Please design the outer limb of a three-limb transformer core, 50 Hz, in oil. It carries the flux of one phase between the lower and the upper yoke, inside that phase's coils.

Interfaces, from the limb's centre:
- The yokes' centre lines lie 350 above and below. Each yoke is 170 high, which leaves a window of 530.
- The limb forms the corner of the core, so the yokes end here. Their packets and joints will follow yours.
- The coils sit on a paper tube of 182 bore. It is lowered over the limb, which by then wears tape bands 0.5 thick, and wants 2.5 mm of room a side.

The coils work at 7.96 V a turn. Keep the flux density below 1.7 T; the whole transformer may lose 900 W when idle. We build 800 of these limbs a year.

The flux density sets the steel section, and the tube's bore sets the circle that it must fit: 182 less twice 3 mm, or 176.

I use 0.3 mm grain-oriented sheet, sheared into strips and stacked. Thin sheets keep eddy currents small, and the grain runs along the limb with the flux.

Six packet widths, from 170 down to 60, build up to a stack of 165. They fill 223 cm² of the circle, or 92%; a single square packet would fill 64%. At 96% steel that is 214 cm² net, so the flux density is 7.96 / (4.44 x 50 x 0.0214) = 1.68 T.

Both ends are cut at 45 degrees. The flux then turns the corner with little travel across the grain. The widest strip is 870 long on its outer edge and 530 on the window side.

The joints are shifted by 0, +5 and -5 mm through the stack. The gaps therefore do not line up, and the flux can pass through neighbouring steel.

CAD program (build123d, mm):

```python
"""Outer limb."""

from itertools import cycle
from build123d import *

WINDOW_H = 530
PACKETS = [(170, 45), (160, 73), (140, 106), (120, 128), (90, 151), (60, 165)]  # strip width, stack over it
STEP_LAPS = [0, 5, -5]  # the joints step by these from sheet to sheet; in the solid stacks they step from packet to packet
YOKE_H = PACKETS[0][0]
YOKE_OFF = (WINDOW_H + YOKE_H) / 2


def outline(plane, corners):
    """A closed sketch through corners: (u, v), rounded (u, v, radius) or bevelled (u, v, size, chamfer)."""
    with BuildSketch(plane) as sketch:
        with BuildLine():
            Polyline(*[c[:2] for c in corners], close=True)
        make_face()
        for u, v, size, *bevelled in (c for c in corners if len(c) > 2):
            (chamfer if bevelled else fillet)(sketch.vertices().sort_by_distance((u, v, 0))[0], size)
    return sketch.sketch


def stacked(lamination):
    """Stepped packets of mitred strips; lamination gives the outline for half a strip's width and the lap by which its joints are raised."""
    with BuildPart() as part:
        under = 0
        for (width, stack), lap in zip(PACKETS, cycle(STEP_LAPS)):
            extrude(outline(Plane.YZ.offset(under / 2), lamination(width / 2, lap)), (stack - under) / 2, dir=(1, 0, 0))
            under = stack
        mirror(about=Plane.YZ)
    return part.part


h = YOKE_OFF

result = stacked(lambda w, lap: [(w, lap - h - w), (w, lap + h + w), (-w, lap + h - w), (-w, lap - h + w)])
```
